- Nose cover of a racing quadcopter: shields the pilot's camera in crashes and continues the roof forward.
- Datum: plan centre, floor, nose −y, mm.
- Roof: joins a top plate 1.5 thick, upper face z 67, whose tongue is 18.6 wide and ends at y −38.5. M2 screws at (±6.5,−49.5). A GPS plug, 7 x 3, passes at (0,−42.3).
- Feet: on the arms at z 31, M2 bolts at (±29.2,−95).
- Inside: electronics walls ±12.9 wide, from y −59 to −27.4, top z 60.9.
- Camera: tilt axis y −78, z 33.2; lens 15.2 diameter, reaching 28.4 ahead. It swings from level to 25° up, and this part ends the swing.
- Propeller discs of 67.5 radius turn at (±91,−86), above z 43.
- Sun, grass, repeated knocks. 3,000 a year.

The cover has to take knocks and bend round the camera, so I mould it in PC-ABS, 1.5 mm thick. That is also the top plate's thickness, so the two roofs lie flush. The sun makes plain PC-ABS brittle, so I choose a black, UV-stabilised grade.

The section is a shallow channel. Its sides flare from 11.1 to 13.4 mm half width at the roof, which gives stiffness and lets it leave the core. The rim ends at z = 61.2, just above the electronics walls. In front the channel curves down and is forked round the lens, with the notch's top at z = 47.5, where the raised lens meets it at 25°. The level lens reaches about 6.5 mm ahead of the legs, which alone would let a head-on knock land on it. So each leg carries a bumper beside the lens, 10 to 14.5 mm from centre and between z = 34 and 39. It reaches y = −108.5, 2.1 mm ahead of the level lens, and still 1.1 mm ahead at 15° of tilt, where the lens's lower edge swings farthest forward. The lens passes it with 2.4 mm to spare on each side. The bumper is hollow from below, with walls of about 1.5 mm like the rest, so that it cools without sinking. An upright pole less than about 60 mm thick, met dead centre, can still touch the level lens, and one less than about 120 mm thick the lens at 15° of tilt; much longer bumpers would show in the picture. At 25° the lens's middle rises to z = 45, above the bumpers, where a level bar or branch can still strike it. The two legs spread to flat feet, 1.5 mm thick, under the bolts. At propeller height the canopy is only about 12 mm from centre, well clear of the discs.

The roof is cut out 19.2 mm wide for the tongue, with 0.3 mm play on each side. That leaves narrow strips beside it, stiffened by the sides. A 9 x 4.4 mm opening passes the GPS plug.

The part in CadQuery (millimetres):

```python
"""Canopy. An arch over the camera, forked round the lens into two feet, with a bumper on each leg."""

import math
import cadquery as cq

ARM_Z, ARM_T = 28, 3
ARM_TOP = ARM_Z + ARM_T
ROOF_TOP, ROOF_T = 67, 1.5
ROOF_Z = ROOF_TOP - ROOF_T
M2_CLEAR = 2.2
FOOT_BOLT = (29.2, -95)
TONGUE_W, TONGUE_Y, CANOPY_REAR = 9.3, -38.5, -29
POSTS = [(6.5, -35), (6.5, -49.5)]
FLANGE_T = 1.5
CANOPY = [((11.1, -57, ROOF_TOP), (13.4, -57, 61.2)), ((11, -61.5, 66.9), (13.1, -60.8, 61.2)), ((10.2, -67, 66.3), (12.1, -65.2, 60.9)),
          ((9.2, -73, 64.6), (10.6, -70.2, 59.4)), ((8.6, -79.4, 61), (9.5, -75.2, 56.5)), ((9, -86.2, 54.5), (9.8, -80.8, 50.9)),
          ((11.3, -92.7, 46.2), (12.2, -86.2, 43.6)), ((14.9, -96.9, 39.4), (16.7, -89.8, 37.3)), ((19.3, -99, 34.4), (21.3, -91.3, 33.5)),
          ((24.6, -99.6, ARM_TOP), (26.6, -91.8, ARM_TOP))]
CANOPY_T = ROOF_T
LENS_NOTCH = [(8.4, 40.6), (12, 36.2), (21, ARM_TOP)]
NOTCH_TOP = 47.5
FOOT = [(23, -99.9), (34.6, -99.9, 2.4), (34.6, -91.5, 2.4), (23, -91.5)]
BUMPER = [(10, -96.3), (10, -108.5, 1.5), (14.5, -108.5, 1.5), (14.5, -96.3)]  # beside the lens, and 2.1 ahead of it
BUMPER_ROOM = [(11.5, -98), (11.5, -107), (13, -107), (13, -98)]  # hollow from below
BUMPER_Z, BUMPER_H, DRAFT = 34, 5, 1
GPS_Y = -42.3
GPS_WAY = (9, 4.4, 0.8)
SIDES = (1, -1)


def both(points):
    """The points and their mirror images on the right side."""
    return [(s * p[0], *p[1:]) for p in points for s in SIDES]


def profile(points):
    """A sketch through (x, y) corners; a third number rounds its corner."""
    sketch = cq.Sketch().polygon([p[:2] for p in [*points, points[0]]])
    for x, y, *radius in points:
        if radius:
            corner = cq.selectors.NearestToPointSelector((x, y, 0))
            sketch = sketch.reset().vertices(corner).fillet(radius[0]).reset()
    return sketch


def canopy_section(k, wall):
    """Crease and rim of the canopy's section k, a wall's thickness inside the skin."""
    crease, rim = (cq.Vector(*p) for p in CANOPY[k])
    before, after = (cq.Vector(*CANOPY[i][0]) for i in (max(k - 1, 0), min(k + 1, len(CANOPY) - 1)))
    side = rim - crease
    across = cq.Vector(wall / abs(side.cross(after - before).normalized().x), 0, 0)
    return crease + side * (wall / math.hypot(side.y, side.z)) - across, rim - across


def canopy_wire(k):
    (crease, rim), (inner_crease, inner_rim) = canopy_section(k, 0), canopy_section(k, CANOPY_T)
    left = [crease, rim, inner_rim, inner_crease]
    return cq.Wire.makePolygon([*left, *[cq.Vector(-p.x, p.y, p.z) for p in left[::-1]]], close=True)


def lens_notch():
    shoulder, waist, foot = LENS_NOTCH
    return (
        cq.Workplane("XZ", origin=(0, -87, 0))
        .moveTo(*shoulder)
        .threePointArc((0, NOTCH_TOP), (-shoulder[0], shoulder[1]))
        .threePointArc((-waist[0], waist[1]), (-foot[0], foot[1]))
        .lineTo(-foot[0], foot[1] - 2)
        .lineTo(foot[0], foot[1] - 2)
        .lineTo(*foot)
        .threePointArc(waist, shoulder)
        .close()
        .extrude(15)
    )


arch = cq.Solid.makeLoft([canopy_wire(k) for k in range(len(CANOPY))])
roof = cq.Solid.extrudeLinear(canopy_wire(0), [], cq.Vector(0, CANOPY_REAR - CANOPY[0][0][1], 0))
canopy = cq.Workplane(obj=arch).union(cq.Workplane(obj=roof)).cut(lens_notch())

foot = cq.Workplane("XY", origin=(0, 0, ARM_TOP)).placeSketch(profile(FOOT)).extrude(FLANGE_T)
bumper_plane = cq.Workplane("XY", origin=(0, 0, BUMPER_Z))
bumper = bumper_plane.placeSketch(profile(BUMPER)).extrude(BUMPER_H, taper=DRAFT)
bumper_room = bumper_plane.placeSketch(profile(BUMPER_ROOM)).extrude(BUMPER_H - CANOPY_T, taper=DRAFT)
canopy = (
    canopy.union(foot).union(foot.mirror("YZ"))
    .union(bumper).union(bumper.mirror("YZ"))
    .cut(bumper_room).cut(bumper_room.mirror("YZ"))
)

roof_plane = cq.Workplane("XY", origin=(0, 0, ROOF_Z - 1))
tongue_way = (  # for the top plate's tongue
    roof_plane
    .moveTo(-TONGUE_W - 0.3, TONGUE_Y - 0.2)
    .lineTo(TONGUE_W + 0.3, TONGUE_Y - 0.2)
    .lineTo(TONGUE_W + 0.3, CANOPY_REAR + 1)
    .lineTo(-TONGUE_W - 0.3, CANOPY_REAR + 1)
    .close()
    .extrude(CANOPY_T + 2)
)
post_holes = roof_plane.pushPoints(both([POSTS[1]])).circle(M2_CLEAR / 2).extrude(CANOPY_T + 2)
gps_way = (
    roof_plane.pushPoints([(0, GPS_Y)])
    .rect(*GPS_WAY[:2])
    .extrude(CANOPY_T + 2)
    .edges("|Z")
    .fillet(GPS_WAY[2])
)
foot_holes = (
    cq.Workplane("XY", origin=(0, 0, ARM_TOP))
    .pushPoints(both([FOOT_BOLT]))
    .circle(M2_CLEAR / 2)
    .extrude(FLANGE_T)
)

result = canopy.cut(tongue_way).cut(post_holes).cut(gps_way).cut(foot_holes)
```
